Please design the holder for a robot's LED display and face camera. It sits behind a 2 mm face sheet. Datum: the window's middle on the sheet's outside; mm.

- Window: 250 x 126, plus a notch 105 wide and 28 high above its middle.
- Sixteen M3 screws come through the sheet and reach 4.8 behind it: (±133.5, 0 and ±57), (±119, ±71.5), (±47, -71.5), (±47, 99.5), (±61, 71.5). They are undone for service.
- Display: 256 x 128 x 16, 230 g, 15 W, centred. M3 threads, 7 deep, in its back at (±110, ±54). Its plugs lie 10 to 95 to each side of the middle, and up to 50 above and below it.
- Camera: 24 square, 18 deep with its lens, centred 78 up. Two 2.2 mm tapping screws at (9, 9) and (-9, -9) from its centre; lead at its back.

A pane lies on the sheet's outside, and nothing may touch it. Vibration from paving. 40 a year.

Two pockets at set depths, many screw points and a notched outline make this a print: black PA12 powder, with no tool for 40 a year.

The block is 22 mm thick and reaches 14 mm beyond the window all round. Its pockets are 17 mm deep. The display's front then lies 1 mm behind the sheet, and the camera's lens ends 1 mm short of the pane. Each pocket is 0.8 mm larger than its unit.

The screws from the front are undone for service, so they get threaded inserts, in 4 mm holes 7 mm deep. These keep 3 mm of wall to the display's pocket. The display is screwed on from behind through a 5 mm floor, which leaves a 10 mm screw 5 mm of thread; the holes are 3.6 mm, since a long print shrinks unevenly.

Two openings of 92 x 104 mm in the floor let out heat and plugs, with a bar between them for stiffness. The camera has an 8 mm hole for its lead.

The model, in build123d:

```python
"""Display carrier. Holds the matrix and the face camera behind the window; z = 0 is the outside of the face."""

from build123d import *

SIDES = (1, -1)  # left, right
SKIN = 2  # thickness of the face sheet
COARSE_M3 = 3.6  # ISO 273 coarse, for the matrix's screws
INSERT = {3: (4, 5), 4: (5, 6)}  # hole, length
PILOT = 1.7  # for 2.2 tapping screws
LEAD_HOLE = 8
WINDOW_W, WINDOW_H = 250, 126
WINDOW_NOTCH_W, WINDOW_NOTCH_H = 105, 28
BEZEL_W = 13
BEZEL_SCREW = 8.5  # from the opening
BEZEL_CORNER_SCREW, BEZEL_SCREW_X = 6, 47  # from the opening's corners, and from the middle
MATRIX_W = 256
MATRIX_H = 128
MATRIX_SCREW_X, MATRIX_SCREW_Y = 110, 54
CARRIER_POCKET, CARRIER_BACK = 17, 5
CAMERA = 24
CAMERA_SCREW = 9
FACE_CAMERA_V = 78  # above the window's middle


def corners_of(size, inset=0):
    return [(a * (size[0] / 2 - inset), b * (size[1] / 2 - inset)) for a in SIDES for b in SIDES]


FLIP = Rot(180, 0, 0)
CARRIER_FLOOR = -SKIN - CARRIER_POCKET
CAMERA_HOLES = [(s * CAMERA_SCREW, s * CAMERA_SCREW) for s in SIDES]
BEZEL_HOLES = [
    *((s * (WINDOW_W / 2 + BEZEL_SCREW), k * (WINDOW_H / 2 - BEZEL_CORNER_SCREW)) for s in SIDES for k in (-1, 0, 1)),
    *((s * (WINDOW_W / 2 - BEZEL_CORNER_SCREW), k * (WINDOW_H / 2 + BEZEL_SCREW)) for s in SIDES for k in SIDES),
    *((s * BEZEL_SCREW_X, y) for s in SIDES for y in (-WINDOW_H / 2 - BEZEL_SCREW, WINDOW_H / 2 + WINDOW_NOTCH_H + BEZEL_SCREW)),
    *((s * (WINDOW_NOTCH_W / 2 + BEZEL_SCREW), WINDOW_H / 2 + BEZEL_SCREW) for s in SIDES),
]
MATRIX_HOLES = corners_of((2 * MATRIX_SCREW_X, 2 * MATRIX_SCREW_Y))


def at(place, points, z=0, flip=False):
    return [place * Pos(x, y, z) * (FLIP if flip else Pos()) for x, y in points]


def holes(diameter, spots, depth=8):
    with Locations(*spots):
        Hole(diameter / 2, depth)


def window_outline(grow, corner):
    """The notched window, grown all round."""
    with BuildSketch() as outline:
        Rectangle(WINDOW_W + 2 * grow, WINDOW_H + 2 * grow)
        Rectangle(WINDOW_NOTCH_W + 2 * grow, WINDOW_H / 2 + WINDOW_NOTCH_H + grow, align=(Align.CENTER, Align.MIN))
        shoulder = lambda v: abs(v.X) < WINDOW_W / 3 and v.Y < WINDOW_H / 2 + grow + 1
        fillet(outline.vertices().filter_by(lambda v: not shoulder(v)), corner)
        fillet(outline.vertices().filter_by(shoulder), 3.5)
    return outline.sketch


with BuildPart() as carrier:
    extrude(Pos(0, 0, -SKIN) * window_outline(BEZEL_W + 1, 9), amount=-CARRIER_POCKET - CARRIER_BACK)
    with BuildSketch(Plane.XY.offset(-SKIN)):
        Rectangle(MATRIX_W + 0.8, MATRIX_H + 0.8)
        with Locations((0, FACE_CAMERA_V)):
            Rectangle(CAMERA + 0.8, CAMERA + 0.8)
    extrude(amount=-CARRIER_POCKET, mode=Mode.SUBTRACT)
    with BuildSketch():
        with GridLocations(104, 0, 2, 1):
            RectangleRounded(92, MATRIX_H - 24, 8)  # air and plugs for the matrix
        with Locations((0, FACE_CAMERA_V)):
            Circle(LEAD_HOLE / 2)
    extrude(amount=CARRIER_FLOOR - CARRIER_BACK, mode=Mode.SUBTRACT)
    holes(INSERT[3][0], at(Pos(), BEZEL_HOLES, -SKIN), INSERT[3][1] + 2)
    holes(COARSE_M3, at(Pos(), MATRIX_HOLES, CARRIER_FLOOR))
    holes(PILOT, at(Pos(0, FACE_CAMERA_V, 0), CAMERA_HOLES, CARRIER_FLOOR))

result = carrier.part
```
